Background: a compact robot joint has its gear in front and its motor behind. This housing joins them.

Datum: the rear face of the ring gear; plus is rearward.

- Ring gear, 41.04 mm outside: its last 6.5 mm sits here and must be pushed forward.
- The front housing ends at −6.65 mm. Four M3 screws on a 52 mm circle, at 45 degrees, come through it and end at −2.5 mm. A 2 mm pin at 0 degrees, 26 mm out, ends at +0.6 mm.
- Rotor bearing: 19 mm outside, from 3.5 to 10.5 mm. Its shaft has a 12.5 mm collar in front.
- Stator: 50 mm outside, from 6.5 to 20.5 mm; windings, 46.8 mm across, reach 4 mm further at each end.
- A rotor cup with a 23 mm bore spins from 4.5 mm rearward.
- Circuit board: 51.8 mm across, front face at 26 mm, with two 4.6 mm tabs at 0 and 180 degrees. A 52.07 mm lid is pressed in behind it.
- Motor torque 1.2 N m; joint torque 22 N m. The housing carries away the motor's heat.
- Room: 60 mm diameter, 56.5 mm behind +6 mm.
- 1,400 a year.

Heat and alignment ask for one metal piece round gear, bearing and stator. I turn it from 7075 bar, mill round the inner boss, and tap the holes in a jig.

A bulkhead 1.5 mm thick separates gear from motor and pushes on the ring gear. From it a boss, 22 mm across, reaches back inside the spinning cup, with 0.5 mm of air. The bearing is bonded in its 19.03 mm bore against a shoulder. This nests the bearing within the motor's length.

The stator is bonded in a 50.06 mm bore against a step, so only a thin film lies between it and a 2.5 mm wall.

The front rim is 59 mm across, to surround the M3 threads; the screws engage by 4 mm. Behind it the body narrows to 55 mm.

At the rear, a 52 mm bore forms the board's step and grips the lid by 0.07 mm. Two slots, 5 mm wide, take the board's tabs and fix its angle.

CAD program (CadQuery, mm):

```python
"""Small motor case. The origin lies on the joint's output face, and the rear looks toward -z; the ring gear's rear face is at z = -28.5."""

import cadquery as cq

PRESS = 0.03
BOND = 0.06
LIP = 5.5

rim, body, length, seat, flange = 59, 55, 62, 19, 3  # outside; the mounting face and the flange behind it
bolt, bolt_r, bolt_depth = 3, 26, 6.4  # mounting screws
race, width = 41, 8  # crossed roller bearing
gears, bulkhead = 15, 1.5
stator, stack, winding, land = 50, 14, 4, 1.6
bearing, boss, boss_end = 19, 22, 39
board, cap = 51.8, 1.2
case_pin = (2, 10)

race_end = LIP + width
gears_end = race_end + gears
floor = gears_end + bulkhead
stack_start = floor + 1 + winding
stack_end = stack_start + stack
board_face = stack_end + winding + 1.5

ROTOR_BEARING_WIDTH = 7
BALL_SEAT = 0.03
COVER_GAP = 0.3
BOARD_SLOT = 5

front, end, room = seat + flange, length - cap - COVER_GAP, stator - 2 * land + 1.4
neck = [(rim, -floor), (body, -floor - (rim - body) / 2)]

# section (diameter, height)
section = [
    (race + 0.8, -front), (rim, -front), *neck, (body, -end),
    (board + 0.8, -end), (board + 0.2, 0.3 - end), (board + 0.2, -board_face),
    (stator + BOND, -board_face), (stator + BOND, -stack_start),
    (room, -stack_start), (room, -floor),
    (boss, -floor), (boss, -boss_end),
    (bearing + 0.6, -boss_end), (bearing + BALL_SEAT, 0.3 - boss_end),
    (bearing + BALL_SEAT, ROTOR_BEARING_WIDTH - boss_end),
    (bearing - 3, ROTOR_BEARING_WIDTH - boss_end), (bearing - 3, -gears_end),
    (race - PRESS, -gears_end), (race - PRESS, -front - 0.4),
]

case = (
    cq.Workplane("XZ")
    .polyline([(d / 2, z) for d, z in section])
    .close()
    .revolve(360, (0, 0, 0), (0, 1, 0))
)

case = (
    case.copyWorkplane(cq.Workplane("XY", origin=(0, 0, -front)))
    .polarArray(bolt_r, 45, 360, 4)
    .hole(bolt, bolt_depth)
    .pushPoints([(bolt_r, 0)])
    .hole(case_pin[0] + 0.1, case_pin[1] - flange + 0.4)
)

board_slot = (
    cq.Workplane("XY", origin=(0, 0, -end))
    .rect(rim, BOARD_SLOT)
    .extrude(end - board_face)
)

result = case.cut(board_slot)
```
